We need 120,000 light guides a year, four on each server card, to bring the light of three board-mounted LEDs to three holes in the card's bracket without mixing them. Take y from the board's front edge and z from its surface. The LEDs are at y = 11.6, 14.4 and 17.2, and stay below z = 1. The holes are 2.0 in diameter at z = 5.3, 8.1 and 10.9, in a plate from y = -1.9 to -1.04 that is slid on from the front. An opaque housing begins at y = 1.8; its channels are 1.8 wide and 1.8 deep, with cross notches 1.2 wide and 0.9 deep at y = 4 and 8 where the guide can be held down. The plastic must be rated V-0.

Each bar goes up from its LED, turns once and runs forward. The front LED feeds the lowest hole and the rear one the highest, so the bars nest without crossing.

The turn is a plain 45° face. Clear polycarbonate reflects fully beyond 39°, so no coating is needed, and the material comes in a V-0 grade.

Bars are 1.5 wide in the 1.8 channels and 1.8 thick. Noses of 1.7 leave 0.15 all round in the holes. They end flush with the bracket's outer face and have rounded rims to help the plate on.

Two ties join the bars, so that one moulding serves a port. They are only 0.9 wide and half the bars' thickness, and lie square to the light, so little leaks across. They also give the housing something to hold. The mould parts through the middle, with 1° of draft each way.

The model, in CadQuery:

```python
"""Light pipe."""

import cadquery as cq

SLIT = 0.3
FACE_Y = -1.9
LAMP_Z = [5.3 + 2.8 * i for i in range(3)]
NOSE_D = 1.7
PIPE, PIPE_PLAY, TIE_Y, TIE_W, DRAFT = 1.8, 0.3, (4, 8), 0.9, 1
LED_Y, LED_ROOM = [11.6 + 2.8 * i for i in range(3)], 1
HOUSING_Y = (1.8, 21.8)


def drafted(*points):
    """A bar with the given outline, drafted both ways from the middle."""
    return cq.Workplane("YZ").polyline(points).close().extrude(PIPE / 2, both=True, taper=DRAFT)


def light_path(y, z, width, front, bottom):
    """A bar that rises from an LED at y and runs forward at height z."""
    y0, y1 = y - width / 2, y + width / 2
    z0, z1 = z - width / 2, z + width / 2
    # Both legs end at the mirror, from (y1, z0) to (y0, z1)
    run = drafted((front, z0), (y1, z0), (y0, z1), (front, z1))
    rise = drafted((y0, bottom), (y1, bottom), (y1, z0), (y0, z1))
    return run.union(rise)


bar = PIPE - PIPE_PLAY

# Thin ties, square to the light's way and hidden in the housing
pipe = (
    cq.Workplane("YZ")
    .pushPoints([(y, (LAMP_Z[0] + LAMP_Z[-1]) / 2) for y in TIE_Y])
    .rect(TIE_W, LAMP_Z[-1] - LAMP_Z[0])
    .extrude(-PIPE / 2, taper=DRAFT)
)
for y, z in zip(LED_Y, LAMP_Z):
    pipe = pipe.union(light_path(y, z, bar, HOUSING_Y[0] - SLIT, LED_ROOM))

noses = (
    cq.Workplane("XZ", origin=(0, FACE_Y, 0))
    .pushPoints([(0, z) for z in LAMP_Z])
    .circle(NOSE_D / 2)
    .extrude(FACE_Y - HOUSING_Y[0] + SLIT / 2)
)
pipe = pipe.union(noses).edges("<Y").fillet(NOSE_D / 5)

result = pipe
```
